Behind the roller of an indoor sweeper, the sweeping chamber ends in a steel sheet well above the floor, and dust would escape below it. This part closes that gap over the chamber's inner width of 498 mm. The sheet has five M4 threads in a row, 115.5 mm apart and 43 mm above the floor, and a steel strip 16 mm high clamps the part along them. A slit of about 3 mm has to stay open for the air that the blower draws in. Door sills of 10 mm pass underneath at 0.6 m/s, and grit rubs on it all day. 300 a year plus spares.

The part must bend over a sill and spring back, so it is a strip of 3 mm EPDM rubber. It is flat, and a steel-rule die cuts outline and holes in one stroke; the die is cheap enough for 300 a year and for spares.

The strip is 494 mm long, 2 mm short of the chamber at each end. It hangs 40 mm below its holes, so the lower edge is 43 − 40 = 3 mm above the floor, which leaves the air slit. The clamping strip covers 8 mm below the holes, so 32 mm of rubber is free to fold back over a 10 mm sill. Above the holes it reaches 8 mm, level with the clamp's upper edge. The five holes are 4.5 mm for M4 screws. Corners have a 2 mm radius. A worn skirt is changed with five screws.

CAD program (build123d, mm):

```python
"""Long skirt. The origin is the centre of the middle hole, 43 mm above the floor, on the face that lies against the sheet; y points up."""

from build123d import *

ROLLER_AT = (30, 108)
GAUGE_Y = 104
GAUGE_SPACER = (10.2, 16, 4)
SKIRT_T = 3
SKIRT_HEM_Z = 3
SKIRT_SCREW_Z = 43
CLAMP_W = 16
LONG_SKIRT, SIDE_SKIRT = (494, 5), (230, 4)  # length, screws
CLEAR = {3: 3.4, 4: 4.5, 5: 5.5, 6: 6.6, 8: 9}  # ISO 273 medium
STANDING = (Align.CENTER, Align.CENTER, Align.MIN)


def above(places, height):
    return [at * Pos(0, 0, height) for at in places]


def rod(diameter, low, high, places=(Pos(),), mode=Mode.ADD):
    """A round boss from low to high along z at each place, on the part being built."""
    with Locations(*above(places, low)):
        Cylinder(diameter / 2, high - low, align=STANDING, mode=mode)


def bore(diameter, low, high, places=(Pos(),)):
    rod(diameter, low, high, places, Mode.SUBTRACT)


def pad(size, low, high, places=(Pos(),), mode=Mode.ADD):
    """A block of size (width, height, corner radius) from low to high along z at each place."""
    with BuildSketch(*above(places, low)) as outline:
        RectangleRounded(*size) if size[2] else Rectangle(*size[:2])
    extrude(outline.sketch, high - low, mode=mode)


def skirt_holes(skirt):
    length, count = skirt
    return [Pos((k / (count - 1) - 0.5) * (length - 2 * CLAMP_W), 0) for k in range(count)]


skirt = LONG_SKIRT
drop = SKIRT_SCREW_Z - SKIRT_HEM_Z
thickness = SKIRT_T

with BuildPart() as strip:
    pad((skirt[0], CLAMP_W / 2 + drop, 2), 0, thickness, [Pos(0, (CLAMP_W / 2 - drop) / 2)])
    bore(CLEAR[4], 0, thickness, skirt_holes(skirt))
    if skirt == SIDE_SKIRT:
        bore(GAUGE_SPACER[0], 0, thickness, [Pos(GAUGE_Y - ROLLER_AT[0], 0)])

result = strip.part
```
